A granite slab of 526 kg, with a measuring machine built on it, is levelled on screw jacks that stand on a steel frame.

The jack must:
- screw into an M20 thread through a 20 mm plate, and be locked by a 10 mm high nut on top of it;
- carry the slab's flat underside, nominally 29 mm above the plate's top face;
- raise the slab by 5 mm from there with the plate's thread still fully engaged;
- bear up to 4 kN without marking the stone;
- be turned with an open spanner from the side, under load.

Below the plate there is free space of 22 mm diameter. The room is dry, and the setting is rarely changed. The stand uses five jacks, 600 a year.

A bare M20 end would press on the stone with about 20 MPa. A 50 mm head, with its flats and chamfer taken off, has about 1,690 mm² and brings that down to 2.4 MPa.

The head is 12 mm thick, with two flats 41 mm apart for the spanner. With the nut in place, 29 − 12 − 10 = 7 mm stays free between nut and head.

The threaded shank is 45 mm long, so it ends 8 mm below the plate. Less its 2 mm chamfer, that allows 6 mm of lift with all 20 mm of plate thread in use. Under the head a relief of 16 mm diameter, 5 mm long, gives the threading tool its run-out. It is the thinnest section, and 4 kN there makes 20 MPa.

The jack is turned and threaded from C45 bar, the flats are milled, and it is blackened, which is enough for a dry room.

CAD program (build123d, mm):

```python
"""Jack."""

import math
from build123d import *

BOTH = (-1, 1)
CUT = Mode.SUBTRACT
JACK_HEAD, JACK_FLATS, JACK_THREAD, JACK_LONG, JACK_RELIEF = (50, 12), 41, 20, 45, (16, 5)


def pair(half, middle=0):
    return (middle - half, middle + half)


def block(x, y, z, mode=Mode.ADD):
    with Locations((sum(x) / 2, sum(y) / 2, sum(z) / 2)):
        Box(abs(x[1] - x[0]), abs(y[1] - y[0]), abs(z[1] - z[0]), mode=mode)


def outline(corners):
    """A sketch through corners (u, v), or (u, v, radius) for a rounded one."""
    with BuildSketch() as sketch:
        with BuildLine():
            Polyline(*[c[:2] for c in corners], close=True)
        make_face()
        for r in sorted({c[2] for c in corners if c[2:] and c[2]}):
            fillet([v for v in sketch.vertices() if any(c[2:] == (r,) and math.dist(c[:2], (v.X, v.Y)) < 1e-4 for c in corners)], r)
    return sketch.sketch


def turned(corners, axis="Z", mode=Mode.ADD):
    """An outline of (radius, place along the axis) revolved about Z or X."""
    plane = Plane.XZ if axis == "Z" else Plane.ZX
    revolve(plane * outline(corners), getattr(Axis, axis), mode=mode)


(d, high), r, (root, relief) = JACK_HEAD, JACK_THREAD / 2, JACK_RELIEF
with BuildPart() as piece:
    turned([(0, 0), (d / 2 - 1, 0), (d / 2, -1), (d / 2, 1 - high), (d / 2 - 1, -high), (root / 2, -high), (root / 2, -high - relief), (r, -high - relief),
            (r, 2 - high - JACK_LONG), (r - 2, -high - JACK_LONG), (0, -high - JACK_LONG)])
    for s in BOTH:
        block(pair(d), (s * JACK_FLATS / 2, s * d), (-high, 0), CUT)

result = piece.part
```
